A space camera's baffle, a tube of 220 mm outside, is shut by a hinged cover that opens once. This fitting goes round the tube and carries hinge, stop and release.

Datum: tube axis, z = 0 at its rim. The cover is a 240 mm disc, 1.9 mm thick, lying on the rim. It turns on a 4 mm shaft along y at x = 135, z = -8.8 mm; its two lugs measure 43.8 mm over all. A spring coil, 17.6 mm across, surrounds the shaft between them and pushes with 0.42 N m. Its fixed leg runs down from the coil at y = 10 mm, as far as z = -30.8 mm, and needs a face at x = 143.8 mm to lean on. A rotary damper on the shaft slows the opening to 3 s; its case is bonded to the outer face of this fitting's lug on the +y side. After 180 degrees the cover's outer face, then at z = -19.5 mm, must meet a stop.

Opposite, a release with an M10 thread lies along x at z = 4.4 mm. Its pin reaches 17 mm past the mounting shoulder, over the disc's edge, and draws back 8 mm. One only.

Everything hangs on one ring, so hinge, stop and release keep their places to each other. I cut and bend it from 1.9 mm aluminium sheet; as the damper lets the cover meet its stop gently, the loads are small.

The ring is 240 mm outside, with a 220.3 mm hole that leaves a glue gap round the tube. It sits 36 mm below the rim, under the hinge.

Two lugs rise 45.4 mm apart, which gives the cover's lugs 0.8 mm on each side. Their 4.2 mm holes are drilled in line after bending, so that the shaft runs free. Between them a 24 mm wide flange ends at z = -19.5 mm and is the stop. It stands at x = 143.8 mm, where the spring's fixed leg leans on it, and its edge stays 1.9 mm below the spring's coil.

The release's tab has a 10.2 mm hole, and its outer face is at x = -131.9 mm. The pin then overlaps the cover by 5 mm and draws 3 mm clear.

The model, in CadQuery:

```python
"""Camera mouth. Bonded round the baffle: two lugs for the cover's shaft, a stop between them, and a tab for the pin puller. z = 0 is the baffle's rim."""

import cadquery as cq

BOND = 0.15  # glue line of a seat
BAFFLE_R = 110
LID_R = 120
LID_T = 1.9
LID_BEND = 2
LID_PIVOT = (135, -8.8)
LID_PIN = 4
MOUTH_Z = -36
MOUTH_LUGS = 22.7
PULLER_X = -130
LID_SPRING = (1.6, 8, 12, 22, 240)  # wire, coil radius, turns, leg, preload: 0.42 N m shut


def bent(plane, start, wall, top):
    """Section of sheet that runs along the floor from start and bends up outside the wall line."""
    side = 1 if wall > start else -1
    outer = LID_BEND + LID_T
    return (
        plane.moveTo(wall, top)
        .lineTo(wall, floor + LID_BEND)
        .tangentArcPoint((-side * LID_BEND, -LID_BEND))
        .lineTo(start, floor)
        .lineTo(start, MOUTH_Z)
        .lineTo(wall - side * LID_BEND, MOUTH_Z)
        .tangentArcPoint((side * outer, outer))
        .lineTo(wall + side * LID_T, top)
        .close()
    )


LID_STOP = LID_PIVOT[0] + LID_SPRING[1] + LID_SPRING[0] / 2
PULLER_Z = LID_T + 2.5

x, z = LID_PIVOT
floor, back = MOUTH_Z + LID_T, LID_STOP - LID_BEND - LID_T

base = cq.Workplane("XY", origin=(0, 0, MOUTH_Z))
tongue = base.box(back, 2 * (MOUTH_LUGS - LID_BEND - LID_T), LID_T, centered=(False, True, False))
ring = (
    base.circle(LID_R)
    .extrude(LID_T)
    .union(tongue)
    .cut(base.circle(BAFFLE_R + BOND).extrude(LID_T))
)

lugs = (
    bent(cq.Workplane("YZ", origin=(x - 11, 0, 0)), 0, MOUTH_LUGS, z + 6)
    .extrude(17)
    .mirror("XZ", union=True)
)
stop = bent(cq.Workplane("XZ"), x - 11, LID_STOP, 2 * z - LID_T).extrude(12, both=True)
tab = bent(cq.Workplane("XZ"), -LID_R + 4, PULLER_X, PULLER_Z + 13).extrude(14, both=True)

shaft_hole = (
    cq.Workplane("XZ", origin=(x, 0, z))
    .circle((LID_PIN + 0.2) / 2)
    .extrude(MOUTH_LUGS + LID_T, both=True)
)
puller_hole = (
    cq.Workplane("YZ", origin=(PULLER_X, 0, PULLER_Z))
    .circle(10.2 / 2)
    .extrude(-LID_T)
)

result = ring.union(lugs).union(stop).union(tab).cut(shaft_hole).cut(puller_hole)
```
